Each robot charges through two studs that a dock's sprung pins press against; that makes 3,000 studs a year. A pin may land up to 5 mm off the centre. The current is 40 A for under ten minutes at a time, many times a day.

The stud passes through a plastic block. Count from the block's face: the hole is 5.2 mm wide there, widens to 5.6 mm, and ends 20 mm deep. Behind it come an M5 nut of 4.7 mm, a cable lug of 1 mm and a second such nut. The stud must not turn while these are tightened. The other stud's centre is 26 mm away, and the two must stay well apart. The air is dusty but dry.

Current and wear at the face decide the material: brass, which conducts and turns freely, with nickel plating so that the face doesn't tarnish. The whole stud is turned from bar.

The head is 12 mm across and 3 mm thick. With its 0.5 mm chamfer it still offers 5.5 mm of flat radius to a pin that lands 5 mm off, and leaves 14 mm to the next head.

The stem is 5 mm thick and 32 mm long. Block, two nuts and lug take 20 + 4.7 + 1 + 4.7 = 30.4 mm, so it stands out by 1.6 mm. The M5 thread covers the last 14 mm and begins 2 mm inside the block, so that the first nut can tighten fully. Its 14.2 mm2 carry 40 A at 2.8 A/mm2.

Under the head a knurl of 5.5 mm, 4 mm long, bites into the hole and stops the stud from turning. The hole widens from 5.2 to 5.28 mm along the knurl, so the bite is 0.15 mm a side at the face and 0.11 mm at the knurl's end. A knurl of 5.3 mm would bite only 0.05 and 0.01 mm, and a moulded hole varies by as much.

The part in CadQuery (millimetres):

```python
"""Charge contact."""

import cadquery as cq

LEAD_IN = 0.5
CONTACT_D = 12
CONTACT_H = 3
CONTACT_L = 32
KNURL_D, KNURL_L = 5.5, 4  # under the head: it bites into the block's 5.2 mm hole and keeps the stud from turning

contact = (
    cq.Workplane("XY")
    .circle(CONTACT_D / 2)
    .extrude(CONTACT_H)
    .union(cq.Workplane("XY").circle(5 / 2).extrude(-CONTACT_L))  # M5 at its end
    .union(cq.Workplane("XY").circle(KNURL_D / 2).extrude(-KNURL_L))
    .faces("<Z or >Z")
    .edges()
    .chamfer(LEAD_IN)
)

result = contact
```
